- One of the two pivots of a gimbal axis: it joins a swinging ring to a bearing in the ring around it.
- Datum: the bearing's outer face. The bearing has a 10 mm bore and is 4 mm wide. Its inner ring is 11.6 mm across; the shield round that lies 0.4 mm deep, out to 13.8 mm.
- The swinging ring's face is 24.8 mm inward, with an M8 x 0.75 thread right through its 9 mm wall. On one axis the sensor lies just behind that wall.
- On the way the shaft passes an 11 mm hole, and a brake disc with a 10.1 mm bore on the ring's face.
- A wall leaves 4 mm outside the datum.
- A spring loads the axis with 40 N; 23 N hang on the two pivots, twice that in a crane's snatch. The shut brake presses on the disc's rim with 35 N, and this pivot bears nearly all of that.
- Dry, no grease. 120 a year.

I make it a shoulder screw, so that one turned piece is axle, stop and fastening. The journal is 9.99 mm across and slides into the bearing. It is 24.8 mm long, so its shoulder seats on the swinging ring just as the head meets the bearing's inner ring. Tightening therefore can't crush the bearing.

The head is 13 mm across. That covers the inner ring and stays inside the 13.8 mm recess, clear of the outer ring. It is only 2.5 mm high because of the wall, with a screwdriver slot 1.5 mm wide.

Behind the shoulder a relief, 7 mm across, lets the thread run out. It is the weakest place: 23 N in a snatch and 35 N from the brake, at 23 mm, give at most about 40 MPa, which is little. Relief and thread together are 7.3 mm long, and the thread is set with thread-locker.

303 turns cleanly. Journal and thread are cut in one chucking, so that they run true.

The part in build123d (millimetres):

```python
"""First shaft."""

from build123d import *

RING_WALL = 8
BRAKE_ROOM = 16
BEARING_FLANGE = 0.8
JOURNAL_D = 9.99
SHAFT_HEAD_D = 13
SHAFT_HEAD = 2.5
SHAFT_THREAD_D = 8
SHAFT_THREAD = 7.3
SHAFT_SLOT, SHAFT_RELIEF_D, SHAFT_RELIEF = (1.5, 1.2), 7, 1.3
FIRST_JOURNAL = BEARING_FLANGE + RING_WALL + BRAKE_ROOM
UP, DOWN = (Align.CENTER, Align.CENTER, Align.MIN), (Align.CENTER, Align.CENTER, Align.MAX)


def ends(part):
    return part.edges().group_by(Axis.Z)[0] + part.edges().group_by(Axis.Z)[-1]


journal = FIRST_JOURNAL
bore = 0

with BuildPart() as shaft:
    Cylinder(SHAFT_HEAD_D / 2, SHAFT_HEAD, align=UP)
    Cylinder(JOURNAL_D / 2, journal, align=DOWN)
    chamfer(ends(shaft), 0.3)
    Cylinder(SHAFT_THREAD_D / 2, journal + SHAFT_THREAD, align=DOWN)
    chamfer(shaft.edges().group_by(Axis.Z)[0], 0.5)
    with BuildSketch(Plane.XY.offset(-journal)):
        Circle(JOURNAL_D / 2)
        Circle(SHAFT_RELIEF_D / 2, mode=Mode.SUBTRACT)
    extrude(amount=-SHAFT_RELIEF, mode=Mode.SUBTRACT)
    with Locations((0, 0, SHAFT_HEAD)):
        Box(2 * SHAFT_HEAD_D, *SHAFT_SLOT, align=DOWN, mode=Mode.SUBTRACT)
    if bore:
        Hole(bore / 2)

result = shaft.part
```
